One upright member per machine, 60 a year, joins a cutting table's carriage to its vertical head slide in spray and garnet. From the beam's top and the carriage's centreline, it meets the front edge of a 15 mm carriage plate at 37.5 mm height and an angle brace at 78 mm, and carries two size 15 guide rails, 280 mm long, at ±60 mm and centred at 60 mm height, a screw bearing block at 199 mm, a travel stop at 15 mm, a bottom plate at −85 mm and a motor plate on top at 255 mm. The screw can pull 1300 N along an axis 66 mm ahead of the rail seats; a position sensor, circuit board, air valves and, at the left edge, an abrasive hopper also attach.

Everything that sets the head upright meets on this piece, so it is milled from 6061 plate, 180 × 345 × 12 mm, with a flat rail face.

When the slide runs into its stop, the screw bends the plate with 1300 × 72 = 94 N m about its mid-plane. Four holes at the bearing block leave 155 mm of width there: 94,000 / (155 × 12² / 6) = 25 MPa. Twelve millimetres also leaves 3 mm either side of the M6 edge threads for the hopper.

Reamed 6 mm holes locate the carriage plate at ±48 mm and the bearing block at ±9 mm, so both return to place after service. Each pair has its 0.5 mm lead-in on the face where its pins enter: the carriage plate's on the rear face, the bearing block's on the rail face. Chamfering all four from behind would do them in one clamping, but the bearing block's pins would then meet sharp edges. Ten M4 threads hold the rails. The stop has an M10 × 1 thread and the sensor M12 × 1, both through the full thickness. Three M5 threads in the top edge take the motor plate.

The part in FreeCAD (millimetres):

```python
"""Back plate."""

import math
import FreeCAD as App
import Part
from FreeCAD import Vector

RAIL20 = dict(w=20, h=17.5, seat=9, screw=5, deep=6, block=(44, 77.5, 30), holes=(32, 36))  # profile rail guide, size 20
RAIL_PITCH = 60
Z_RAIL_L = 280
DOWEL = (6, 24)
LEAD_IN = 0.5
BOARD_HOLES = [(x, y) for x in (-35, 35) for y in (-25, 25)]
CAR_HALF = 90
CAR_Z = RAIL20["block"][2]
CAR_T = 15
BACK_Y, BACK_T, BACK_Z = -8, 12, (-90, 255)
BACK_FACE = BACK_Y - BACK_T
KNEE_UP = [(x, 78) for x in (-30, 0, 30)]
EDGE_SCREWS = [(x, CAR_Z + CAR_T / 2) for x in (-83.5, 83.5)]
EDGE_DOWELS = [(x, CAR_Z + CAR_T / 2) for x in (-48, 48)]
Z_SWITCH = (-36, 165)
CAR_BOARD, ISLAND_AT = (20, 150), (-70, 126)
Z_PLATE_T = 10
ROOF_SCREWS = (-60, 0, 60)
SOLE_SCREWS = (-70, -45, 45, 70)
Z_RAIL_X = 60
Z_RAIL_MID = 60
PIN_THREAD = (10, 1)
PIN_Z = 15
BLOCK_SCREWS = (-20, 20)
BLOCK_DOWELS = (-9, 9)
THRUST_Z = 188
THRUST_H = 22
CLAMP_Z = 215
CLAMP_SCREWS = (6, 19)
X, Y, Z = Vector(1, 0, 0), Vector(0, 1, 0), Vector(0, 0, 1)
COARSE = {3: 0.5, 4: 0.7, 5: 0.8, 6: 1, 8: 1.25, 10: 1.5, 16: 2, 20: 2.5}
CLEAR = {3: 3.4, 4: 4.5, 5: 5.5, 6: 6.6, 8: 9}


def row(pitch, count):
    return [(k - (count - 1) / 2) * pitch for k in range(count)]


def holes(points, way, d, length):
    return [Part.makeCylinder(d / 2, length, Vector(*p), way) for p in points]


def blind(points, way, d, depth):
    """Drilled holes that end in the drill's point."""
    tips = [Part.makeCone(d / 2, 0, 0.3 * d, Vector(*p) + way * depth, way) for p in points]
    return holes(points, way, d, depth) + tips


def tapped(points, way, d, depth):
    """Blind threads; the core is drilled two pitches deeper."""
    pitch = COARSE[d]
    core = blind(points, way, round(d - pitch + 0.01, 1), depth + 2 * pitch)
    return holes(points, way, d, depth) + core


def lead_in(points, way, d):
    """A chamfer at the mouth of holes."""
    return [Part.makeCone(d / 2 + LEAD_IN, d / 2, LEAD_IN, Vector(*p), way) for p in points]


def dowel_holes(points, way, length):
    return holes(points, way, DOWEL[0], length) + lead_in(points, way, DOWEL[0])


def rail_holes(length):
    return row(RAIL_PITCH, math.ceil(length / RAIL_PITCH))


def cross(points, d):
    return holes([(x, BACK_FACE, z) for x, z in points], Y, d, BACK_T)


ISLAND_SCREWS = [(ISLAND_AT[0] - 8, ISLAND_AT[1] + v) for v in (-20, 20)]

part = Part.makeBox(2 * CAR_HALF, BACK_T, BACK_Z[1] - BACK_Z[0], Vector(-CAR_HALF, BACK_FACE, BACK_Z[0]))
cuts = cross([(x, Z_RAIL_MID + z) for x in (-Z_RAIL_X, Z_RAIL_X) for z in rail_holes(Z_RAIL_L)] + ISLAND_SCREWS, 4)
cuts += cross([(CAR_BOARD[0] + x, CAR_BOARD[1] + z) for x, z in BOARD_HOLES], 3)
cuts += cross(KNEE_UP, 6)
cuts += cross(EDGE_SCREWS, CLEAR[5])
cuts += cross([(x, THRUST_Z + THRUST_H / 2) for x in BLOCK_SCREWS], CLEAR[6])
cuts += cross([(x, BACK_Z[0] + Z_PLATE_T / 2) for x in SOLE_SCREWS], CLEAR[4])
cuts += cross([(0, PIN_Z)], PIN_THREAD[0])
cuts += cross([Z_SWITCH], 12)
# Each pair is chamfered on the face where its pins enter.
cuts += dowel_holes([(x, BACK_Y, z) for x, z in EDGE_DOWELS], -Y, BACK_T)
cuts += dowel_holes([(x, BACK_FACE, THRUST_Z + THRUST_H / 2) for x in BLOCK_DOWELS], Y, BACK_T)
cuts += tapped([(x, BACK_Y - BACK_T / 2, BACK_Z[1]) for x in ROOF_SCREWS], -Z, 5, 13)
cuts += tapped([(-CAR_HALF, BACK_Y - BACK_T / 2, CLAMP_Z + z) for z in CLAMP_SCREWS], X, 6, 13)

result = part.cut(cuts).removeSplitter()
Part.show(result)
```
